- The floor of a furnace chamber at up to 1,700 °C, in air.
- Datum: middle of the chamber's front edge, on the floor's hot face; x right, y to the rear, z up.
- Chamber: x = ±127, y = 0 to 305. Heaters hang along x = ±127, to 14 mm above the floor.
- Side walls stand on this part: 40 mm thick, inner faces at x = ±147, with ribs that reach in to ±127 at front and rear. The rear wall is 50 mm thick, from y = 305.
- Walls must not creep inward, nor may heat shine through a straight joint.
- Backing insulation lies at z = -50; more stands outside x = ±187.
- The doorway's fibre frame butts against this part's front at y = 0, from z = -18 down; above that the front lies bare in the doorway. The backing at z = -50 runs on 25 mm under the frame, and so closes that joint from below.
- Load: 100 N through a 200 x 250 mm ceramic plate.
- 60 a year.

At 1,700 °C the hot face needs 1800 grade polycrystalline alumina fibre board. It comes 50 mm thick, which fills the space down to the backing. The load is light: 100 N over 200 x 250 mm is 0.002 MPa.

The board is 374 x 355 mm, so both side walls and the rear wall stand fully on it. A 10 mm deep rebate round three sides, 40 mm wide at the sides and 50 mm at the rear, takes their feet. Its shoulder stops them from creeping inward, and it steps the joint so that heat has no straight way out.

The raised face runs out to x = ±147, under the heaters and the walls' ribs, which puts the side joints behind the heater line. The rebate is routed from the hot side in one setting, with no turning over.

The model, in OpenSCAD:

```openscad
// Hearth board. Axes as in the brief, but the origin lies on the chamber's
// axis: the brief's datum is at (0, CH_Y, -CH_H / 2) = (0, 110, -127) here.

$fn = 96;

CH_W = 254;
CH_H = 254;
CH_L = 305;
CH_Y = 110;
BOARD = 50;
SIDE_BOARD = 60;
REBATE = 10;
NICHE = 20;
HOT_X = CH_W / 2 + SIDE_BOARD;
HOT_Z = CH_H / 2 + BOARD;
CH_BACK = CH_Y + CH_L;
eps = 0.01;

module block(x0, x1, y0, y1, z0, z1) {
    translate([min(x0, x1), min(y0, y1), min(z0, z1)])
        cube([abs(x1 - x0), abs(y1 - y0), abs(z1 - z0)]);
}

way = -1;

face = way * CH_H / 2;

module board() {
    union() {
        block(-HOT_X, HOT_X, CH_Y, CH_BACK + BOARD, face + way * REBATE, way * HOT_Z);
        block(-CH_W / 2 - NICHE, CH_W / 2 + NICHE, CH_Y, CH_BACK, face, face + way * (REBATE + eps));
    }
}

board();
```
